We need a guard between the cable harness and the hollow shaft of the gear that turns a robot arm's base. The shaft spins at up to 3,900 rpm; the leads inside must never touch it.

Take the gear's back face as datum. The bore is 34 mm, its edge broken 0.3 mm, and it runs 85.5 mm down to the far end of the belt pulley. Six M3 screw heads stand 3 mm out of that end, on a 42 mm circle, and spin with it. The back face has four M3 threads, 4.5 mm deep, on a 58 mm circle. A bracket's legs stand on that face, 72 mm apart.

Fourteen leads pass through as a bundle 21 × 14 mm. They twist 170° each way below the guard and bend away above it, so both ends must be kind to them. There is some grease, and no load beyond the leads' rubbing. We build 3,000 a year.

The guard has to fit between a 34 mm spinning bore and a bundle that measures 25 mm across its corners. That leaves little for a wall, so it is a plain tube with a flange, injection moulded in acetal, which is slippery against the leads. 3,000 a year justify the mould.

The wall is 2 mm. Outside, the tube is 32.5 mm at the flange, which leaves 0.75 mm to the shaft all round. A draft of 0.55° lets it leave the mould and narrows the bore to 26.8 mm at the far end, still wider than the bundle.

It is 91 mm long under the flange and so ends 5.5 mm beyond the pulley. That is 2.5 mm past the pulley's spinning screw heads, where a slack lead could catch; a tube of 88 mm would end 0.5 mm short of them. The flange is 68 mm across and 2.5 thick, and fits between the bracket's legs. Its mouth is rounded by 3 mm where the leads bend; the far end has a small lead-in. The root under the flange has a 1 mm radius, which the gear's broken edge clears.

CAD program (build123d, mm):

```python
"""S cable tube."""

import math
from build123d import *

FRONT, BACK, LEFT, RIGHT, UP, DOWN = (Vector(v) for v in ((1, 0, 0), (-1, 0, 0), (0, 1, 0), (0, -1, 0), (0, 0, 1), (0, 0, -1)))
CLEARANCE = {2.5: 2.9, 3: 3.4, 4: 4.5, 5: 5.5, 6: 6.6, 8: 9}
TUBE_RING = dict(S=(58, 4, 3), R=(39, 4, 3))  # holds the cable tube on a hollow unit
TUBE = dict(S=(32.5, 28.5, 91), R=(19.4, 17.2, 66), hub=(45.6, 42, 37))  # outside and bore at the flange, length under it
TUBE_FLANGE, TUBE_DRAFT = 2.5, 0.55


def plane(origin, out):
    """The face at origin that looks along out."""
    return Plane(origin, x_dir=LEFT if abs(out.X) > 0.5 else FRONT, z_dir=out)


def ring(centre, out, circle, count, start=None, steps=None):
    """Points of a screw ring; it straddles the face's x axis unless start gives the first angle."""
    turns = [math.radians((180 / count if start is None else start) + 360 * k / (steps or count)) for k in range(count)]
    return [plane(centre, out).from_local_coords((circle / 2 * math.cos(a), circle / 2 * math.sin(a))) for a in turns]


def tube_outlines(axis):
    outer, bore, length = (size / k for size, k in zip(TUBE[axis], (2, 2, 1)))
    rim, taper = TUBE_RING[axis][0] / 2 + 5 if axis in TUBE_RING else outer + 5, length * math.tan(math.radians(TUBE_DRAFT))
    return ([(outer - taper, -length), (outer, 0), (rim, 0), (rim, TUBE_FLANGE)],
            [(bore - taper + 0.5, -length), (bore - taper, -length + 1), (bore + taper * TUBE_FLANGE / length, TUBE_FLANGE)])


def flanged_tube(axis):
    """The root under the flange is rounded with half the wall, and the mouth with one wall more."""
    (outside, bore), wall = tube_outlines(axis), (TUBE[axis][0] - TUBE[axis][1]) / 2
    with BuildPart() as tube:
        with BuildSketch(Plane.XZ):
            Polygon(*outside, *bore[::-1], align=None)
            for corner, radius in ((outside[1], wall / 2), (bore[-1], 1.5 * wall)):
                fillet(vertices().sort_by_distance(corner)[0], radius)
        revolve(axis=Axis.Z)
    return tube.part


axis = "S"

with BuildPart() as tube:
    add(flanged_tube(axis))
    with Locations(*ring(Vector(), UP, *TUBE_RING[axis][:2])):
        Hole(CLEARANCE[3] / 2)

result = tube.part
```
